Inside an encoder's push switch, a loose piece passes the push from the shaft to a snap dome. All heights are from the board's top face.

The shaft ends in a flat tongue, 1.5 x 3.0 mm, at height 3.9. It turns freely and moves down 0.5 mm. The piece is guided by a fixed bore of 3.2 mm, from 3.05 to 3.45. Above that lies the bore of a turning hub, from 3.45 to 4.0, which narrows from 3.6 to 3.2 mm.

The dome's free top is at 3.01. Pressed home, the dome's top face is at 2.46 in the middle, backed by a contact 0.8 mm across. It should hold the shaft up lightly at rest, so preload it by about 0.05 mm. Below 3.05 there is room 7 mm across.

Force is 4 N in use and 50 N in abuse, over 20,000 presses. Quantity: 1,000,000 a year.

This piece slides in one bore, rubs in another that turns, and has a shaft end turning on top of it. Acetal suits all three, and it moulds cheaply at this size.

It is 3.05 mm across, 0.15 mm smaller than the guide. The cylindrical rim runs from 3.15 to 3.8. Pressed home, the rim has dropped out of the turning hub by 0.15 mm, and the hub's wider mouth leads it back. It still has 0.25 mm of its rim in the fixed bore.

The top is crowned by 0.1 mm, so the shaft turns on the middle, where friction has almost no lever.

Underneath, a cone narrows to a flat pip of 1.6 mm at height 2.96. That is 0.05 mm into the free dome, and 0.5 mm of travel takes it to 2.46. At 50 N the contact behind the thin dome presses back with 50 / 0.5 mm² = 100 MPa, near acetal's limit, so that needs testing. The mould parts round the rim, and nothing is undercut.

The model, in FreeCAD:

```python
"""Button."""

import FreeCAD as App
import Part
from FreeCAD import Vector

PLAY = 0.15
STROKE = 0.5
SPINDLE_Z = 3.9
HUB_BORE = 3.2
PAD_Z = 2.25
CENTRE_H = 0.13
DOME_T = 0.08
BUTTON_D, BUTTON_Z, PIP_D, CROWN_H = HUB_BORE - PLAY, 3.15, 1.6, 0.1
PIP_Z = PAD_Z + CENTRE_H + DOME_T + STROKE  # 0.05 into the free dome, which holds the shaft up with about 1 N

# it is crowned, so that the spindle turns on its middle
crown_r = ((BUTTON_D / 2) ** 2 + CROWN_H**2) / (2 * CROWN_H)

pip = Part.makeCone(PIP_D / 2, BUTTON_D / 2, BUTTON_Z - PIP_Z, Vector(0, 0, PIP_Z))
body = Part.makeCylinder(BUTTON_D / 2, SPINDLE_Z - BUTTON_Z, Vector(0, 0, BUTTON_Z))
crown = Part.makeSphere(crown_r, Vector(0, 0, SPINDLE_Z - crown_r))

button = pip.fuse(body).common(crown).removeSplitter()

result = button
Part.show(result)
```
